- Carries the drive sprocket of a rubber track on its shaft: 500 Nm peak, both ways, 293 rpm. 10 a year.
- Datum: the sprocket's middle plane, plus outward.
- Shaft: 40 across, with a 12 × 8 × 70 key centred on the datum, seated 5 deep. It has a 55 shoulder at −44. A 6008 bearing's inner ring stands at +63; an end screw clamps everything between the two.
- Sprocket: polyamide, web from −13 to +13, bore 70, six steel bushes on a 104 circle for M12 screws put in from outside.
- A shaft seal, 55 × 68 × 8, runs on this part between +50 and +58, and is pushed on from outside.
- Six M8 socket screws lie behind, on a 118 circle, halfway between the bushes. Their key must reach them with the part in place.
- Mud and water outside the seal.

Torque goes from key to flange to screws, and the part also fills the clamped length from −44 to +63. So it is one turned piece, 107 long.

The 134 flange, 14 thick, lies on the inboard side of the web. The screws then go in from outside, into six M12 threads in the flange. A 69.9 seat centres the sprocket.

The key carries 500 / 0.020 = 25 kN on 58 × 3 mm, or 144 MPa. C45 takes this; aluminium would be near its limit under reversing load. The bore is 39.98, to be shrunk on, so the key doesn't hammer when the drive reverses.

Beyond the web the hub steps down to a 55 land for the seal, ground, with a 3 chamfer that opens the lips. Plain C45 has about 200 HB, less than half of the 45 HRC (420 HB) that lip seals ask for at least, and mud under the lips would soon groove it. So between +49 and +59 the land is induction hardened to 55 HRC, about 1 deep, before it is ground. Over the keyway 4.2 of wall remain there, and 3.4 at the keyway's corners, so the keyway is broached after the hardening, and leaves 2.4 of tough steel under the case.

Six 8 holes on the 118 circle pass the long key for the M8 screws. The keyway is broached right through. It would lead water from the −44 end beneath the seal to the bearing, so the hub's face is bedded on the shaft's shoulder in silicone flange sealant, which stands the 150 °C of shrinking. The hub is held against the shoulder until it has cooled.

The part in FreeCAD (millimetres):

```python
"""Sprocket hub."""

import FreeCAD as App
import Part
from FreeCAD import Vector
from math import cos, radians, sin

lead_in = 0.5
sprocket_web = 26
reducer_pcd = 118
tie_key_d = 8
hub_bearing, shaft_seal = (40, 68, 15), (55, 68, 8)  # 6008 and a double-lip seal
hub_bearing_u, land_chamfer = 63, 3
hub_u, hub_d, hub_flange_d, hub_flange_t, hub_pcd = 44, 70, 134, 14, 104
hub_key = (12, 8, 70)
key_seat = {6: (3.5, 2.8), 10: (5, 3.3), 12: (5, 3.3)}  # depth in the shaft and in the hub
hub_bore = 39.98  # shrunk onto the output shaft at 150 C
DOWN = Vector(0, 0, -1)


def circle_of(pcd, count, start=0):
    return [polar(pcd / 2, start + k * 360 / count) for k in range(count)]


def polar(r, angle):
    return r * cos(radians(angle)), r * sin(radians(angle))


def level(points, z):
    return [Vector(x, y, z) for x, y in points]


def corner_points(points, k, reach):
    before, here, after = (points[i % len(points)] for i in (k - 1, k, k + 1))
    return [here + (before - here).normalize() * reach, here + (after - here).normalize() * reach]


def half_section(*corners):
    """The face of a turned piece: corners (radius, z), or (radius, z, chamfer)."""
    points = [Vector(c[0], 0, c[1]) for c in corners]
    broken = []
    for k, c in enumerate(corners):
        broken += corner_points(points, k, c[2]) if len(c) > 2 else [points[k]]
    return Part.Face(Part.makePolygon(broken + broken[:1]))


def drill(d, points, way, depth):
    return [Part.makeCylinder(d / 2, depth, p, way) for p in points]


def keyway(key, bore, z0, z1):
    reach = bore / 2 + key_seat[key[0]][1]
    return Part.makeBox(reach, key[0], z1 - z0, Vector(0, -key[0] / 2, z0))


tie_screws = circle_of(reducer_pcd, 6, 30)  # one long key reaches these M8 screws from outside, through sprocket and hub
sprocket_screws = circle_of(hub_pcd, 6)


def make_sprocket_hub():
    bore, land, seat, face = hub_bore / 2, shaft_seal[0] / 2, hub_d / 2 - 0.05, -sprocket_web / 2
    # the seal's land is induction hardened to 55 HRC from 49 to 59, then ground; the face at -hub_u is bedded in sealant
    section = half_section(
        (bore, -hub_u, lead_in),
        (seat, -hub_u, lead_in),
        (seat, face - hub_flange_t),
        (hub_flange_d / 2, face - hub_flange_t, 1),
        (hub_flange_d / 2, face, lead_in),
        (seat, face),
        (seat, -face, 1),
        (land, -face),
        (land, hub_bearing_u, land_chamfer),
        (bore, hub_bearing_u, lead_in),
    )
    hub = section.revolve(Vector(0, 0, 0), Vector(0, 0, 1), 360)
    cutters = drill(12, level(sprocket_screws, face), DOWN, hub_flange_t)
    cutters += drill(tie_key_d, level(tie_screws, face), DOWN, hub_flange_t)
    cutters.append(keyway(hub_key, hub_bearing[0], -hub_u, hub_bearing_u))
    return hub.cut(cutters)


result = make_sprocket_hub()
Part.show(result)
```
